This tray forms the floor of a drone's equipment bay, with power units above and a payload below. Datum: tray centre; mm.

- Four hanging posts carry it from above: M4 at (±110,±66).
- Upright plates close the bay at y ±81.
- Converter, 1.75 kg: M4 from below at (±84,70.5) and (±84,-5.5).
- Battery, 2.2 kg, 200 x 52, centred at (0,-52). Two 20 mm straps pass round it and the tray at x ±45.
- Payload, 10 kg, hangs from four rubber mounts that rest on top at (±111,±36). Their collars are 10 in diameter, and their washers, 16 across, must not pass.
- M12 panel socket at (-111,0).
- The bay must stay light, and water must not pool.
- 80 a year.

Everything here needs only a flat face, so the tray is one laser-cut plate of 3 mm 6061, tumbled and anodised. At 244 x 161.6 mm it ends 0.2 mm short of the planes of the bay's front and rear plates.

The payload's mounts stand close to the hanging posts, so its 10 kg hardly bends the middle. Their holes are 10 mm, which locates the rubber collars and stops the 16 mm washers. The middle carries about 40 N of equipment over 220 mm between posts. That is 1.1 N m, and at the weakest line, through two slots, it gives 9 MPa at rest.

Eighteen slots of 40 x 8 mm save about 45 g, and the nine that the battery doesn't cover let water out. The straps pass through 22 mm wide slots on the inner side of the battery. On the outer side the battery lies so near the edge that the slots open into notches, which still keep the straps from sliding.

The model, in build123d:

```python
"""Tray."""

from build123d import *

def four(x, y):
    return [(x, y), (-x, y), (-x, -y), (x, -y)]


CLEAR = {2.5: 2.9, 3: 3.4, 4: 4.5, 5: 5.5, 6: 6.6}
STRUT_Y = 66
TRAY_T = 3
TRAY_X = 122
HANGER_AT = four(110, STRUT_Y)
CLAMP_W = 30
BAY_Y = STRUT_Y + CLAMP_W / 2
CONVERTER_Y = 32.5
CONVERTER_AT = four(84, 38)
BATTERY = (200, 52, 84)
BATTERY_Y = -52
STRAP_X = (-45, 45)
STRAP_W = 20
PAYLOAD_AT = four(111, 36)
DAMPER_COLLAR = 10
PAYLOAD_SOCKET_AT = (-111, 0)
FITTINGS = {
    "Stop button": (16, [(-160, 24)], 34, [(10, 0), (10, 6), (6, 6), (6, 11), (12, 11), (12, 17), (8, 21)]),
    "Mode switch": (8, [(-181, 12)], 20, [(5.5, 0), (5.5, 2), (3, 2), (3, 6), (1.2, 6), (1.8, 16)]),
    "Data socket": (12, [*[(-170, -20 - 20 * k) for k in range(4)], (-117, -112), (-134, 66), (-11, 76)], 16, [(7.5, 0), (7.5, 2), (6, 2), (6, 8), (4.8, 8), (4.8, 3)]),
    "Mains inlet": (24, [(-122, -2)], 28, [(20, 0), (20, 3), (15, 4), (15, 12), (12, 12), (12, 4)]),
    "Power button": (16, [(-13, 104)], 30, [(9, 0), (9, 3), (7, 3), (7, 6), (5, 7)]),
    "Tension knob": (8, [(128, -51)], 20, [(9, 0), (9, 2), (7.5, 2), (7, 14), (6, 15)]),
}
CONVERTER_HOLES = [(x, CONVERTER_Y + y) for x, y in CONVERTER_AT]

with BuildPart() as part:
    with BuildSketch():
        RectangleRounded(2 * TRAY_X, 2 * BAY_Y - 0.4, 6)
        with Locations(*HANGER_AT, *CONVERTER_HOLES):
            Circle(CLEAR[4] / 2, mode=Mode.SUBTRACT)
        with Locations(*PAYLOAD_AT):
            Circle(DAMPER_COLLAR / 2, mode=Mode.SUBTRACT)
        with Locations(PAYLOAD_SOCKET_AT):
            Circle(FITTINGS["Data socket"][0] / 2 + 0.15, mode=Mode.SUBTRACT)
        for x in STRAP_X:
            with Locations((x, BATTERY_Y + BATTERY[1] / 2 + 1.5), (x, BATTERY_Y - BATTERY[1] / 2 - 1.5)):
                Rectangle(STRAP_W + 2, 3, mode=Mode.SUBTRACT)
        with Locations((0, 48), (0, -50)):
            with GridLocations(14, 0, 9, 1):
                SlotOverall(40, 8, rotation=90, mode=Mode.SUBTRACT)
    extrude(amount=TRAY_T)

result = part.part
```
